- Keeps the twist of a robot wrist's cables away from the plugs on its circuit board.
- Datum: the joint's axis, and the plate on which the part sits.
- Two M3 threads in the plate at (21.1, ±7.7). The plate ends at radius 27.5.
- Two Ø2.2 power cores rise at (38, −15.5) and (38, −10.5), a Ø4 bus bundle at (17, 40). Each group is held by a cable tie 2.5 wide.
- An encoder ring of radius 18.5 turns from 5.5 to 10.5 above the plate.
- A hexagon post, 5.5 across flats, stands at (11.3, 19.5).
- The board's underside is 14 above the plate, with parts hanging 2.5 below it.
- A few newtons of pull, at every pick. 200 a year.

The cables rise outside the plate, so the part has to reach out to them from two screws. I give it one Ø7 post for each group, placed so that the strands lie against it: at (34.1, −13) for power and (14.8, 34.9) for the bus.

Three flat arms, 7 wide and 4 thick, join posts and screw holes. Two of them run from the two screws to the power post; the third passes the hexagon post by 0.3 mm. At 4 mm they stay 1.5 mm below the turning ring. The posts are 9 high, which leaves 5 mm above the arms for a 2.5 mm tie and stays under the board's parts.

With 200 a year and a shape that follows the cables, I print it in PA12 powder, lying on its flat foot. Nylon is tough enough for the ties and insulates if a core chafes.

The model, in build123d:

```python
"""Small harness clamp."""

import math
from dataclasses import dataclass, replace
from build123d import *

G18 = 9.73  # ISO 228 G1/8
PITCH = {2.5: 0.45, 3: 0.5, 4: 0.7, 5: 0.8, 6: 1, 8: 1.25, 10: 1.5, 12: 1.75, 16: 2, 18: 1.5, G18: 0.907}
TAP_DRILL = {2.5: 2.05, 3: 2.5, 4: 3.3, 5: 4.2, 6: 5, 8: 6.8, 10: 8.5, 12: 10.2, 16: 14, 18: 16.5, G18: 8.8}
CLEARANCE = {2.5: 2.9, 3: 3.4, 4: 4.5, 5: 5.5, 6: 6.6, 8: 9, 10: 11, 12: 13.5}
HEAD = {2.5: 4.5, 3: 5.5, 4: 7, 5: 8.5, 6: 10, 8: 13, 10: 16, 12: 18}  # ISO 4762
COUNTERSINK = 2.24  # ISO 10642: head over thread diameter
DRILL_POINT = 0.3  # of its diameter: the length of a 118 degree drill's point


def polar(radius, angle):
    return radius * math.cos(math.radians(angle)), radius * math.sin(math.radians(angle))


@dataclass(eq=False)
class Screws:
    """A circle of screws: how many, thread, length, circle diameter and the angle of the first. With skip, the first place of every so many stays free."""

    count: int
    m: float
    length: float
    circle: float
    start: float = 0
    skip: int = 0

    @property
    def spots(self):
        return [polar(self.circle / 2, self.start + k * 360 / self.count) for k in range(self.count) if not self.skip or k % self.skip]


@dataclass(eq=False)
class Port:
    """The face on which one link carries the next: screw circle, pilot bore, flange and a dowel on its +x side."""

    screws: Screws
    bore: float
    flange: float
    pilot: float
    dowel: float
    dowel_length: float
    dowel_x: float

    @property
    def dowel_spot(self):
        return self.dowel_x, 0


@dataclass(eq=False)
class Bearing:
    bore: float
    outer: float
    width: float

    @property
    def mean(self):
        return (self.bore + self.outer) / 2


@dataclass(eq=False)
class Circlip:
    """DIN 471: the ring's thickness and width, its lugs with their holes and gap, its groove's diameter and width, and the shaft left beyond it."""

    thick: float
    wide: float
    lug: float
    lug_wide: float
    hole: float
    gap: float
    groove: float
    slot: float
    edge: float


SMALL_PORT = Port(Screws(8, 5, 16, 68, 22.5), bore=56, flange=12, pilot=3, dowel=4, dowel_length=12, dowel_x=34)
SMALL_OUTPUT = replace(SMALL_PORT, screws=Screws(16, 3, 16, 77, 11.25))
BOARD_SCREW = 3
BLOCK = (30, 64, 40)
HEAT_PAD_T = 1.5


@dataclass(eq=False)
class Connector:
    """A keyed pair: poles and their pitch, the socket's length, width and height, its height with the plug, and the holes for a power socket's pins."""

    name: str
    series: str
    poles: int
    pitch: float
    size: tuple
    mated: float
    pin_hole: float = 0
    angled: bool = False


POWER = Connector("Power", "XT30, 15 A", 2, 5, (10.2, 5.2, 9), 14, 1.8)
LIGHT_PHASES = Connector("Light motor", "MR30, 15 A", 3, 3.5, (11.8, 5.2, 9), 14, 1.8)
BUS = Connector("Bus", "JST ZE, 2 A, latched", 8, 1.5, (15.1, 5.8, 7), 9)
SENSOR = Connector("Encoder", "JST PH, 2 A", 6, 2, (13.9, 4.5, 6), 8)
TOOL_IO = Connector("Tool", "JST PH, 2 A", 5, 2, (11.9, 4.5, 6), 8)
THERMISTOR = Connector("Thermistor", "JST PH, 2 A", 3, 2, (7.9, 4.5, 6), 8)
COIL = Connector("Brake", "JST PH, 2 A", 2, 2, (5.9, 4.5, 6), 8)
SOCKETS = {"wrist power": POWER, "bus axis": BUS, "bus port": BUS, "motor encoder": SENSOR, "joint encoder": SENSOR, "brake": COIL, "thermistor": THERMISTOR, "tool": TOOL_IO}


@dataclass(eq=False)
class Board:
    """Outline of a drive board, the circle of its three posts, and x, y and angle of each socket; "axis" and "port" say which way its lead goes.

    lanes: where the harness's strands lie in the hollow axis; descents: where they pass the board's edge; gather: x at which they meet again in the port.
    """

    name: str
    radius: float
    bulge: float
    flat: float
    hole: float
    posts: Screws
    power: Connector
    phases: Connector
    sockets: dict
    lanes: dict
    descents: dict
    gather: float
    block_spots: list = ()
    hose_by: list = ()  # the hose's way round the plugs

    def connector(self, use):
        return SOCKETS.get(use, self.phases if use == "motor" else self.power)


SMALL_BOARD = Board(
    "Small", radius=39, bulge=15, flat=32, hole=18, posts=Screws(3, BOARD_SCREW, 6, 45, 60), power=POWER, phases=LIGHT_PHASES,
    sockets={"power axis": (-2, 29, 0), "power port": (24, -13, 270), "motor": (-48, 0, 90), "bus axis": (-3, -30, 0), "bus port": (24, 15.5, 90),
             "motor encoder": (-20, 30, 0), "joint encoder": (-20, -30, 0), "brake": (-40, -18, 90), "thermistor": (-40, 18, 90), "tool": (-2, 19, 0)},
    lanes={"plus": (-0.3, 3.6), "minus": (-2.5, 2), "bus": (-2.7, -1.8), "air": (2, 0)},
    descents={"plus": (38, -15.5), "minus": (38, -10.5), "bus": (17, 40), "air": (40, 0)}, gather=60)
STEP = 1.5  # the output bearing stands this far over the flange
RING_DROP = 3  # its inner ring is this much lower than its outer ring
REGISTER = 2  # depth of the pilots within the stack
LIP = 1.5  # shoulder between shaft seal and front bearing
SHIM = 0.2  # friction shim under the flexspline's boss, whose screw circle is too small to hold the peak torque on bare metal
REAR_WALL = 11
END_GAP = 2  # round the end windings
LEAD_DROP = 3.5
ENCODER_H, ENCODER_GAP = 5, 0.5
READER = (8, 18, 5)  # radial, across, high
ENCODER_PLATE_T = 6
LOWER_POST = 12
UPPER_POST = 14
WRIST_CORE = 2.2
BUS_D = 4
HOSE_D = 6
CASE_DOWEL_AT = 45  # the cartridge's dowel and own screws lie on the diagonals, under the cover's bosses; the housing's screws lie between them
SEAT_WIDE, SEAT_DEEP = 1.3, 0.75  # of its cord: the seat of an O-ring that shuts the grease room, which squeezes it by a quarter and is filled to 80%
TIED = {"power": ("plus", "minus"), "bus": ("bus",)}  # what is tied to each post of a harness clamp, so that no twist reaches a plug
CLAMP_T = 4
CLAMP_POST = 7
CLAMP_POST_H = 9
CLAMP_SCREW_AT = 20


@dataclass(eq=False)
class Joint:
    """Sizes of one joint module; diameters unless they say otherwise. Names in z_ are heights over the seam."""

    name: str
    neck: float
    body: float
    wall: float
    web: float
    port: Port
    flange: float
    gap_cord: float
    output: Bearing
    rollers: float
    inner_screws: Screws
    outer_screws: Screws
    case_screws: Screws
    case_dowel: tuple
    grease_cord: float
    gear_size: int
    ratio: int
    rated: float
    peak: float
    pitch: float
    spline: float
    spline_pilot: float
    spline_width: float
    spline_screws: Screws
    cup: float
    boss: float
    boss_height: float
    boss_screws: Screws
    gear_foot: float
    front_rim: float
    motor_foot: float
    barrel: float
    stator: float
    stator_bore: float
    stack: float
    winding: float
    slots: int
    rotor_bore: float
    lead_hole: float
    lead: float
    bearing: Bearing
    preload: float
    seal: Bearing
    inner_seal: Bearing
    shaft_bore: float
    cam_seat: float
    clip: Circlip
    brake_seat: float
    encoder_seat: float
    key: tuple
    brake: float
    brake_height: float
    brake_screws: Screws
    encoder: float
    tube: float
    tube_bore: float
    steady: Bearing
    board: Board
    core: float
    cover_screw: float
    cover_inset: float

    z_bearing = property(lambda j: j.flange + STEP)
    z_gear_case = property(lambda j: j.z_bearing + j.output.width)
    z_hub = property(lambda j: j.z_gear_case - RING_DROP + 1)
    z_boss = property(lambda j: j.z_hub - REGISTER)
    z_shim = property(lambda j: j.z_boss - SHIM)
    z_web = property(lambda j: j.z_gear_case + j.gear_foot)
    z_floor = property(lambda j: j.z_web + j.web + 2)
    z_spline = property(lambda j: j.z_boss + j.cup)
    z_groove = property(lambda j: j.z_spline - j.clip.slot)
    z_shaft = property(lambda j: j.z_groove - j.clip.edge)
    z_front = property(lambda j: j.z_spline + j.spline_width)
    z_seal = property(lambda j: j.z_front + REGISTER + 1)
    z_front_bearing = property(lambda j: j.z_seal + j.seal.width + LIP)
    z_motor_case = property(lambda j: j.z_front + j.front_rim)
    z_stack = property(lambda j: j.z_front_bearing + j.bearing.width + 1 + j.winding)
    z_rear = property(lambda j: j.z_stack + j.stack + j.winding + END_GAP)
    z_leads = property(lambda j: j.z_rear - LEAD_DROP)
    z_brake = property(lambda j: j.z_rear + REAR_WALL)
    z_post = property(lambda j: j.z_brake + j.brake_height)
    z_plate = property(lambda j: j.z_post + LOWER_POST)
    z_motor_ring = property(lambda j: j.z_plate - READER[2] - ENCODER_GAP - ENCODER_H)
    z_plate_top = property(lambda j: j.z_plate + ENCODER_PLATE_T)
    z_tube_top = property(lambda j: j.z_plate_top + READER[2] + ENCODER_GAP + ENCODER_H)
    z_board = property(lambda j: j.z_plate_top + UPPER_POST)
    z_lugs = property(lambda j: j.z_board - HEAT_PAD_T - BLOCK[2])
    z_cam_key = property(lambda j: j.z_spline + (j.spline_width + REGISTER) / 2)
    z_brake_key = property(lambda j: j.z_brake + j.brake_height / 2)
    ring_seats = property(lambda j: [(j.encoder_seat / 2, j.z_motor_ring + ENCODER_H / 2), (j.steady.bore / 2, j.z_tube_top - ENCODER_H / 2)])  # radius and height of each set screw's tip
    strands = property(lambda j: {"plus": j.core, "minus": j.core, "bus": BUS_D, "air": HOSE_D})  # what runs through its axis
    track = property(lambda j: j.encoder / 2 - 2)  # radius at which the readers stand
    room = property(lambda j: j.body - 2 * j.wall)
    cover_boss = property(lambda j: 2 * j.cover_screw + 4)
    head_room = property(lambda j: j.outer_screws.circle + HEAD[j.outer_screws.m] + 3)
    grease_seat = property(lambda j: (SEAT_WIDE * j.grease_cord, SEAT_DEEP * j.grease_cord))
    grease_rings = property(lambda j: {"flange": j.rollers - 8, "case": j.rollers + 3, "spline": j.spline_pilot})  # the bore of each O-ring
    case_dowel_spot = property(lambda j: polar(j.case_screws.circle / 2, CASE_DOWEL_AT))


SMALL = Joint(
    "Small", neck=95, body=106, wall=4.5, web=7.5, port=SMALL_OUTPUT, flange=10, gap_cord=2,
    output=Bearing(38, 86, 13), rollers=64, inner_screws=Screws(8, 4, 12, 49), outer_screws=Screws(16, 3, 16, 78, CASE_DOWEL_AT, skip=4),
    case_screws=Screws(4, 2.5, 6, 78, CASE_DOWEL_AT, skip=4), case_dowel=(3, 8), grease_cord=0.8,
    gear_size=20, ratio=160, rated=64, peak=120, pitch=50.8, spline=70, spline_pilot=55, spline_width=8, spline_screws=Screws(12, 3, 25, 62, 15),
    cup=22, boss=35, boss_height=6, boss_screws=Screws(8, 5, 16, 26, 22.5), gear_foot=4, front_rim=6, motor_foot=4,
    barrel=55, stator=50, stator_bore=38, stack=20, winding=4, slots=18, rotor_bore=30, lead_hole=6, lead=1.5,
    bearing=Bearing(25, 37, 7), preload=90, seal=Bearing(25, 33, 4), inner_seal=Bearing(16, 19, 2.5), shaft_bore=17.5, cam_seat=23, clip=Circlip(1.2, 2.9, 4.3, 4, 2, 3.6, 22, 1.3, 2), brake_seat=24, encoder_seat=22, key=(3, 7),
    brake=54, brake_height=15, brake_screws=Screws(3, 3, 20, 45), encoder=37, tube=16, tube_bore=12, steady=Bearing(15, 21, 4),
    board=SMALL_BOARD, core=WRIST_CORE, cover_screw=3, cover_inset=6.5)
TUBE_SCREW = 5
UP = (Align.CENTER, Align.CENTER, Align.MIN)
DOWN = (Align.CENTER, Align.CENTER, Align.MAX)


def top(z):
    return Plane.XY.offset(z)


@dataclass(eq=False)
class Holes:
    """Holes of one size on a face. kind: drill, pointed (with the drill's point), tap, ream, flat (a counterbore) or countersunk; depth: the wall, if they go through."""

    kind: str
    face: Plane
    spots: list
    d: float
    depth: float
    through: bool = True

    @property
    def drilled(self):
        """Depth of the tap drill under a blind thread."""
        return self.depth + 3 * PITCH[self.d]


def drill(holes):
    """Cuts the holes into the piece that is being built."""
    for h in holes:
        with Locations(h.face), Locations(*h.spots):
            Hole(h.d / 2, h.depth + h.through) if h.kind == "countersunk" else Cylinder(h.d / 2, h.depth + 0.9 * h.through, align=DOWN, mode=Mode.SUBTRACT)
            if h.kind == "tap" and not h.through:
                Cylinder(TAP_DRILL[h.d] / 2, h.drilled, align=DOWN, mode=Mode.SUBTRACT)
            if h.kind == "pointed":
                with Locations((0, 0, -h.depth)):
                    Cone(0, h.d / 2, DRILL_POINT * h.d, align=DOWN, mode=Mode.SUBTRACT)
            if h.kind == "countersunk":
                Cone(0, COUNTERSINK * TUBE_SCREW / 2 + 0.25, COUNTERSINK * TUBE_SCREW / 2 + 0.25, align=DOWN, mode=Mode.SUBTRACT)


def clamp_spots(j):
    return [polar(j.board.posts.circle / 2, side * CLAMP_SCREW_AT) for side in (1, -1)]


def clamp_post(j, kind):
    """Where the post stands that those strands lie against, and the way from them to it."""
    first, last = (Vector(j.board.descents[TIED[kind][k]]) for k in (0, -1))
    inward = Vector(-1, 0) if len(TIED[kind]) > 1 else -first.normalized()
    reach = (j.strands[TIED[kind][0]] + CLAMP_POST) / 2 + 0.05
    return (first + last) / 2 + inward * math.sqrt(reach**2 - ((first - last).length / 2) ** 2), inward


j = SMALL

screws, posts = [Vector(xy) for xy in clamp_spots(j)], [clamp_post(j, kind)[0] for kind in TIED]
with BuildPart() as clamp:
    with BuildSketch():
        for screw, post in ((screws[0], posts[0]), (screws[1], posts[0]), (screws[0], posts[1])):
            SlotCenterPoint((screw + post) / 2, post, CLAMP_POST)
    extrude(amount=CLAMP_T)
    with Locations(*posts):
        Cylinder(CLAMP_POST / 2, CLAMP_POST_H, align=UP)
    drill([Holes("drill", top(CLAMP_T), clamp_spots(j), CLEARANCE[BOARD_SCREW], CLAMP_T)])

result = clamp.part
```
